When power fails, a pin rises beside a robot's motor shaft and has to catch something that turns with it; that catcher is the part to design. The shaft is 30 mm across and turns at up to 2020 rpm. Two bronze plates clamp the catcher's hub with 520 N, and it should slip between them at 3.7 N m. The pin stands 59.5 mm from the shaft's centre. It has a 12 mm collar, which rises into the catcher's plane, and a 5 mm stem above, which stands in that plane while the pin is down and must never be touched. The joint behind the 101:1 gear may sink 1.2° before it is caught. The part must survive striking the pin at full speed, again and again. 6,000 a year.

A sink of 1.2° is 121° at the motor, so three arms, 120° apart, are the fewest that will do. More arms would lessen the sink, but add spin to be stopped.

The arms reach 56.4 mm from the centre. That clears the stem by 0.6 mm and overlaps the raised collar by 2.9 mm.

At full speed one arm takes up the spin of the whole star, so it has to act as a spring. Each arm tapers to about 2.5 mm at the tip, which spreads the bending along it. A window, 7 mm wide near the hub and 2.5 mm further out, removes steel that adds inertia and hardly bends. Fillets of 9 mm join arms and hub. I estimate about 1060 MPa on impact, to be tested, so the star is cut from hardened spring steel strip, 1.9 mm thick.

The hub is 40 mm across and sets the friction radius. Its 30.3 mm bore is round, so it can slip on the shaft.

CAD program (CadQuery, mm):

```python
"""Large brake star."""

import math
import cadquery as cq

STAR = 1.9
STAR_TIP = 2.2
PIN_STEM_D = 5

motor_d, brake_d = 110, 30
arms, hub_r, root, fillet = 3, 20, 18, 9
window = ((22, 7), (37, 2.5))
pin_r = motor_d / 2 + 4.5


def star_window():
    """Two round ends and the tangents between them."""
    (near, near_d), (far, far_d) = window
    angle = math.acos((near_d - far_d) / 2 / (far - near))
    corners = [(near, near_d, -angle), (far, far_d, -angle), (far, far_d, angle), (near, near_d, angle)]
    a, b, c, d = ((x + across / 2 * math.cos(turn), across / 2 * math.sin(turn)) for x, across, turn in corners)
    return (
        cq.Workplane("XY")
        .moveTo(*a)
        .lineTo(*b)
        .threePointArc((far + far_d / 2, 0), c)
        .lineTo(*d)
        .threePointArc((near - near_d / 2, 0), a)
        .close()
        .extrude(STAR)
    )


reach = pin_r - PIN_STEM_D / 2 - 0.6
angles = [360 * k / arms for k in range(arms)]

# tapered, so that they bend evenly when they strike the pin
arm = (
    cq.Workplane("XY")
    .polyline([(0, -root / 2), (reach + 1, -STAR_TIP / 2), (reach + 1, STAR_TIP / 2), (0, root / 2)])
    .close()
    .extrude(STAR)
)
star = cq.Workplane("XY").circle(hub_r).extrude(STAR)
for angle in angles:
    star = star.union(arm.rotate((0, 0, 0), (0, 0, 1), angle))
star = star.intersect(cq.Workplane("XY").circle(reach).extrude(STAR))
star = (
    star.edges("|Z")
    .filter(lambda e: abs(math.hypot(e.Center().x, e.Center().y) - hub_r) < 0.01)
    .fillet(fillet)
)
star = star.cut(cq.Workplane("XY").circle(brake_d / 2 + 0.15).extrude(STAR))

# takes out the steel that adds spin and hardly bends
for angle in angles:
    star = star.cut(star_window().rotate((0, 0, 0), (0, 0, 1), angle))

result = star
```
